- Running plate of a hand-folded loading ramp on a bin-carrying robot; 200 a year. One hand lifts it, so keep it light.
- Datum: hinge axis; s along the ramp, x from its middle.
- Hinge tube, 22.2 mm, lies beneath the plate, between lugs that start at x = ±169. Beyond x = ±205 the deck's edge stands 8 mm behind the hinge axis.
- The ramp must reach the floor at s = 748, sloping 25°.
- Bin: 110 kg on two wheels, 544 mm over the outsides.
- Stiffening ribs beneath: side ones from s = 96 to 678, a middle one from 51 to 711.
- Folded up, a hook at x = 292 grips an edge at s = 702, and a stop bears at x = 303. A proximity switch, from x = 309 to 319 and s = 682 to 698, senses the plate from 1.5 mm away. All three must lie beside the wheels' way. A bin may push 300 N at s = 720.
- A chain link of 4 mm wire hooks into each side at s = 620, to hold the folded ramp. The chain, of seven links 32 mm long, comes from a stud on the guard rail: at x = ±327 and s = 751, 60 mm off the running face.

A flat 6061-T6 plate, laser cut, is light enough to lift and needs no tool. Thickness is set near the hinge, where the side ribs haven't begun. A full bin at s = 96 gives 977 × 96 × 652 / 748 = 82 N m. Over the full width at 6.35 mm that is 22 MPa on average. The wheels load it unevenly, so the margin to roughly 96 MPa beside the ribs' welds is wanted.

The plate is 566 wide, 11 mm more than the wheels on each side. It starts at s = 25, clear of the deck's edge. Only a tongue 336 wide runs on between the lugs to the hinge tube, with 10 mm radii where it joins.

On the right an ear, 22 mm long, reaches x = 320 for hook, stop and switch. The hook pulls about 309 N some 9 mm from the plate's edge, or 19 MPa.

Each side has a 10 mm hole at s = 620, 12 mm inside the edge, where a snap hook joins the chain's link to the plate. A slanting slot, 5 mm wide and 22 deep, would take the link itself, but wouldn't hold it. If it runs inward and towards the hinge, a slack link lies in it by its weight, but a taut one slips out. With the sixth link in the slot, the chain is taut once the ramp tips back 4°, and then runs 56 mm outward, 134 up the ramp and 118 square to it. Towards the slot's mouth that is 56 cos 30° + 134 sin 30° = 115, against 134 cos 30° − 56 sin 30° = 88 on its side and 118 on the plate. Only friction above 115 / (88 + 118) = 0.56 would hold the link, and paint gives about 0.3.

The chain's designer is asked for a 6 mm snap hook, 60 long, in place of the chain's last two links. It must open at least 8 mm, to pass the 7 mm of plate outside the hole. Five links and the snap hook are 5 × 32 + 48 = 208 mm long. That leaves some 50 mm of slack to hook it in by, and the chain is taut once the ramp tips back 7.5°. It then runs 164 mm square to the ramp. Should the catch be open, a bin's 300 N at s = 720 pulls one chain with 300 × 720 / (620 × 164 / 208) = 442 N, or 5 MPa in shear outside the hole.

The model, in build123d:

```python
"""Ramp plate. Sketched from the hinge's axis; the ribs lie on z = 0."""

from build123d import *

KNUCKLE_X = 168
RAMP_W, RAMP_FROM, RAMP_TO, RAMP_R, TONGUE_FROM, TONGUE_R = 566, 25, 748, 28, -3, 10
RAMP_T = 6.35
LATCH_EAR, LATCH_EAR_R, CHAIN_HOLE, CHAIN_HOLE_IN, CHAIN_HOLE_AT = (320, 680, 702), 4, 10, 12, 620  # out, from and to; the hole's diameter, and its middle from the edge and the hinge
SIDES = (1, -1)  # right, left

ear_x, ear_from, ear_to = LATCH_EAR
with BuildPart() as plate:
    with BuildSketch() as outline:
        with Locations((0, RAMP_FROM)):
            RectangleRounded(RAMP_W, RAMP_TO - RAMP_FROM, RAMP_R, align=(Align.CENTER, Align.MIN))
        with Locations((0, TONGUE_FROM)):
            Rectangle(2 * KNUCKLE_X, RAMP_R + RAMP_FROM, align=(Align.CENTER, Align.MIN))
        fillet([outline.vertices().sort_by_distance((side * KNUCKLE_X, RAMP_FROM))[0] for side in SIDES], TONGUE_R)
        with Locations((0, ear_from)):  # the catch takes this ear, beside the bin's way
            RectangleRounded(ear_x, ear_to - ear_from, LATCH_EAR_R, align=Align.MIN)
        fillet([outline.vertices().sort_by_distance((RAMP_W / 2, y))[0] for y in (ear_from, ear_to)], LATCH_EAR_R)
        for side in SIDES:  # each takes the snap hook on its chain
            with Locations((side * (RAMP_W / 2 - CHAIN_HOLE_IN), CHAIN_HOLE_AT)):
                Circle(CHAIN_HOLE / 2, mode=Mode.SUBTRACT)
    extrude(amount=-RAMP_T)

result = plate.part
```
